- Last gear of a toy's kicking drive, and one half of its overload clutch.
- It must carry the stalled motor's 60 mN m to an upright stem, and slip at about 80 mN m, in both directions, without harm. It must then catch again by itself.
- Datum: the axis of a steel cross pin, 1.5 across and 12 long, fixed in the stem; heights from there, in mm.
- The stem is 3.8 across and ends at 1.4. The case's roof is at 1.7.
- A coil spring, 5.7 outside, stands on a collar at -10. It is 11 long when free, has a rate of 3.7 N/mm, and pushes the gear up against the pin.
- The driving pinion is acetal: 12 teeth, module 0.5, shift +0.3, from -2.8 to 1.4, on an axis 12.05 away. Reduction 3 to 1. The larger gear below that pinion reaches under this one, with its top at -2.8.
- 200,000 a year; greased, indoors.

Three to one against 12 teeth makes 36 teeth, in nylon because the pinion is acetal. The gear is 3 mm thick.

The clutch is moulded into its top: a pocket 12.4 mm across with three V-grooves of 104 degrees, 0.75 mm deep, that cross at the middle. The pin lies in one of them. Equal flanks make it slip alike both ways, and it finds a groove again after a sixth of a turn.

With the pin seated, the gear's foot is 1.95 mm below the pin's axis. That leaves the spring 8 mm, so it gives 11 N. As the gear turns under the pin, only the pin's ends bear on the flanks, about 5.8 mm out. They reach the top of the flanks when the gear has sunk 0.39 mm and the spring gives 12.5 N. The load on the teeth, which acts 8.5 mm out, also presses the gear against the stem, and rubbing at both places holds the gear up. With friction of 0.1, as for greased nylon on steel, that adds 2 × 0.1 × 81 / 8.5 = 1.9 N. The flanks rise at 38° from level, so the clutch slips at about 14.4 × tan(38° + 6°) × 5.8 mm = 81 mN m, as asked, and above the stalled motor's 60.

Grooves of 90 degrees would be too steep for this spring. The rubbing would then add 2.5 N, and the clutch would slip only at about 15 × tan(45° + 6°) × 5.8 mm = 107 mN m, a third above the 80 asked. The friction and the 5.8 mm are estimates, and with friction of 0.2 even the flatter grooves would slip only at about 124 mN m, so this is to be tested, greased as in use.

To slip, the gear sinks 0.55 mm. The larger gear lies 0.8 mm below, so they don't touch. A floor of 1 mm stays under the grooves, and the 4 mm bore lets the gear turn and slide on the stem.

The part in CadQuery (millimetres):

```python
"""Clutch gear. Free on the upright stem, and pressed up against its cross pin. On overload, as when the kicking leg hits its stop at speed, the pin climbs out of its groove, which saves the teeth.

z = 0 is the gear's foot, 1.95 below the axis of the seated pin."""

import math
import cadquery as cq

MODULE = 0.5
SHIFT = 0.3  # plus on pinions, minus on wheels
BACKLASH = 0.05  # off each tooth
CLUTCH_Z = 36


def polar(r, angle):
    return r * math.cos(math.radians(angle)), r * math.sin(math.radians(angle))


STEM_D = 3.8
CLUTCH_H = 3
CLUTCH_FLOOR = 1  # under the grooves
CLUTCH_GROOVE = 0.75  # depth of a V
CLUTCH_FLANK = 38  # degrees from level; sets the torque at which the clutch slips
CLUTCH_GROOVES = 3
CLUTCH_PIN = (1.5, 12)


def vee(turn, length, apex, depth, flank):
    """A level groove that runs toward that angle, with flanks that rise at so many degrees."""
    half = depth / math.tan(math.radians(flank))
    return (
        cq.Workplane("YZ", origin=(0, 0, apex))
        .polyline([(0, 0), (-half, depth), (half, depth)])
        .close()
        .extrude(length / 2, both=True)
        .rotate((0, 0, 0), (0, 0, 1), turn)
    )


def teeth(count, height):
    """Involute teeth of 20 degrees about z, the first one toward +x."""
    shift = SHIFT if count < 17 else -SHIFT
    pitch, angle = MODULE * count / 2, math.radians(20)
    base, tip, root = pitch * math.cos(angle), pitch + MODULE * (0.9 + shift), pitch - MODULE * (1.2 - shift)
    middle = (max(root, base) + tip) / 2

    def involute(a):
        return math.tan(a) - a

    def half(r):
        thickness = MODULE * (math.pi / 2 + 2 * shift * math.tan(angle)) - BACKLASH
        return math.degrees(thickness / (2 * pitch) + involute(angle) - involute(math.acos(min(base / r, 1))))

    profile = cq.Workplane("XY").moveTo(*polar(root, -half(root)))
    for k in range(count):
        at = 360 * k / count
        if k:
            profile = profile.lineTo(*polar(root, at - half(root)))
        profile = (
            profile.threePointArc(polar(middle, at - half(middle)), polar(tip, at - half(tip)))
            .lineTo(*polar(tip, at + half(tip)))
            .threePointArc(polar(middle, at + half(middle)), polar(root, at + half(root)))
        )
    return profile.close().extrude(height)


land, across_pin = CLUTCH_FLOOR + CLUTCH_GROOVE, CLUTCH_PIN[1] + 0.4

gear = teeth(CLUTCH_Z, CLUTCH_H)
gear = gear.cut(cq.Workplane("XY", origin=(0, 0, land)).circle(across_pin / 2).extrude(CLUTCH_H - land))

within = cq.Workplane("XY").circle(across_pin / 2).extrude(CLUTCH_H)
for k in range(CLUTCH_GROOVES):
    groove = vee(90 + 180 * k / CLUTCH_GROOVES, across_pin + 1, CLUTCH_FLOOR, CLUTCH_GROOVE + 0.1, CLUTCH_FLANK)
    gear = gear.cut(groove.intersect(within))

gear = gear.cut(cq.Workplane("XY", origin=(0, 0, -1)).circle((STEM_D + 0.2) / 2).extrude(CLUTCH_H + 1))

result = gear
```
